- Line terminal of a current transformer: carries 24 A always and 1.2 kA for one second.
- Datum: middle of the outer end, x inward.
- A cable lug is bolted on with M8 at 12 Nm.
- The plastic case holds the bar from x 23 inward: slot 35.3 wide and 4.6 high, then guides along both edges. It may reach x 46; the coil starts there.
- An M3.5 screw, square to the bar at x 31 on the centreline, pins it against an 80 N pull.
- The winding's 3 mm copper wire is soldered in at x 33, 11.5 off centre.
- 10,000 a year.

Current alone would need far less metal; the lug and the spanner set the size. The bar is 35 x 4 mm copper, 45 long. Its width fills the slot with 0.15 mm to spare each side, so the guides catch it early when the bolt is tightened.

It is pierced and cropped from flat strip of the full width, with hardly any scrap. The 9 mm bolt hole, 12.5 from the end, is punched. The lead hole of 3.2 mm and the M3.5 thread are smaller than the thickness, so they are drilled, and the latter tapped, in a jig. Four millimetres gives the screw more than six threads.

The long edges are rounded to 0.4 mm, which leaves 3.2 mm of flat against the guides. Tin plating keeps the lug contact sound and helps the solder.

The part in build123d (millimetres):

```python
"""Primary bar."""

from build123d import *

BAR_W = 35
BAR_T = 4
BAR_EDGE = 0.4
BAR_END = 69
BAR_L = 45
BOLT_D, BOLT_EDGE = 9, 12.5  # ISO 273 clearance hole for an M8 bolt
LOCK_Y = 38
LOCK_D = 3.5
LEAD_X = 11.5
LEAD_Y = 36
LEAD_HOLE = 3.2
BOLT_AT, LOCK_AT, LEAD_AT = (BOLT_EDGE, 0), (BAR_END - LOCK_Y, 0), (BAR_END - LEAD_Y, -LEAD_X)

with BuildPart() as part:
    with BuildSketch():
        Rectangle(BAR_L, BAR_W, align=(Align.MIN, Align.CENTER))
        for at, d in ((BOLT_AT, BOLT_D), (LOCK_AT, LOCK_D), (LEAD_AT, LEAD_HOLE)):
            with Locations(at):
                Circle(d / 2, mode=Mode.SUBTRACT)
    extrude(amount=BAR_T)
    fillet(part.edges().filter_by(Axis.X), BAR_EDGE)

result = part.part
```
